In the gearbox of a small toy motor, this double gear takes the motor's speed down and hands it on. It turns freely on a fixed steel pin of 1.5 mm. Heights are from the boss that it stands on.

- Driven by: an acetal pinion on the motor, 10 teeth, module 0.4, 20°, profile shift +0.35, from -0.1 to 3.4 mm, 9.2 mm away.
- Drives: an acetal wheel, 36 teeth, same module, shift -0.35, tooth thickness already reduced by 0.06 mm, from 1.9 to 3.6 mm, also 9.2 mm away.
- The next gear on the same pin starts at 4.1 mm.
- A hub 3.2 mm across turns on the driven wheel's axis at every height.
- Ratio 3.6 in each mesh.
- Motor: 11,000 rpm, 2.5 mN m at stall.
- Greased, closed case. 12,000 a year.

The ratio gives 36 teeth for the wheel and 10 for the pinion above it, moulded as one piece. Nylon PA6 runs well against acetal on both sides, and at 12,000 a year a mould is right.

The wheel carries only 2.5 / 2 = 1.25 N at stall, so a 1.3 mm face is enough, and it stays at least 0.2 mm below the driven wheel. The pinion carries about 4 N, and runs on to a total height of 3.9 mm, so it covers the driven wheel's full face. That leaves 0.2 mm of end play in the 4.1 mm room.

The pinion has the +0.35 shift, which thickens its roots, and the wheel has -0.35 to keep the 9.2 mm centres. The wheel's teeth are thinned by 0.06 mm for backlash. Its tips reach 7.46 mm out and pass the neighbouring hub by 0.14 mm. All tooth roots are fully round. The bore is 1.6 mm.

The model, in build123d:

```python
"""First gear."""

import functools
import math
from build123d import *

MODULE = 0.4
PINION_TEETH, WHEEL_TEETH = 10, 36
PROFILE_SHIFT = 0.35
BACKLASH = 0.06  # all taken off the wheels, which leaves the pinions a tip land of a third of the module
GEAR_FACES = (1.3, 1.7, 3.7)
GEAR_1_Z = 4.6
GEAR_3_Z = 8.6
END_FLOAT = 0.1
GEAR_HUB_D = 3.2
GEAR_BORE = 1.6
UP = (Align.CENTER, Align.CENTER, Align.MIN)


def polar(r, angle):
    return r * math.cos(math.radians(angle)), r * math.sin(math.radians(angle))


@functools.cache
def gear_outline(teeth):
    """Involute teeth of 20 degrees with full round roots, one of them on +x. Pinions are shifted out, and wheels in by as much."""
    shift, thinning = (PROFILE_SHIFT, 0) if teeth == PINION_TEETH else (-PROFILE_SHIFT, BACKLASH)
    pitch, alpha = MODULE * teeth / 2, math.radians(20)
    base, tip, root = pitch * math.cos(alpha), pitch + MODULE * (1 + shift), pitch - MODULE * (1.25 - shift)
    thick = MODULE * (math.pi / 2 + 2 * shift * math.tan(alpha)) - thinning
    involute = lambda a: math.tan(a) - a
    half = lambda r: math.degrees(thick / 2 / pitch + involute(alpha) - involute(math.acos(min(base / r, 1))))
    flank = (base, (2 * base + tip) / 3, tip)
    with BuildSketch() as outline:
        with BuildLine():
            for k in range(teeth):
                at, gap = 360 * k / teeth, 360 * (k + 0.5) / teeth
                for s in (-1, 1):
                    ThreePointArc(*[polar(r, at + s * half(r)) for r in flank])
                Line(polar(tip, at - half(tip)), polar(tip, at + half(tip)))
                ThreePointArc(polar(base, at + half(base)), polar(root, gap), polar(base, 2 * gap - at - half(base)))
        make_face()
    return outline.sketch


face = GEAR_FACES[0]
height = GEAR_3_Z - GEAR_1_Z - END_FLOAT
hub = None

with BuildPart() as gear:
    extrude(gear_outline(WHEEL_TEETH), face, dir=(0, 0, 1))
    extrude(gear_outline(PINION_TEETH), height, dir=(0, 0, 1))
    if hub:
        with Locations((0, 0, hub[0])):
            Cylinder(GEAR_HUB_D / 2, hub[1] - hub[0], align=UP)
    Cylinder(GEAR_BORE / 2, 4 * height, mode=Mode.SUBTRACT)

result = gear.part
```
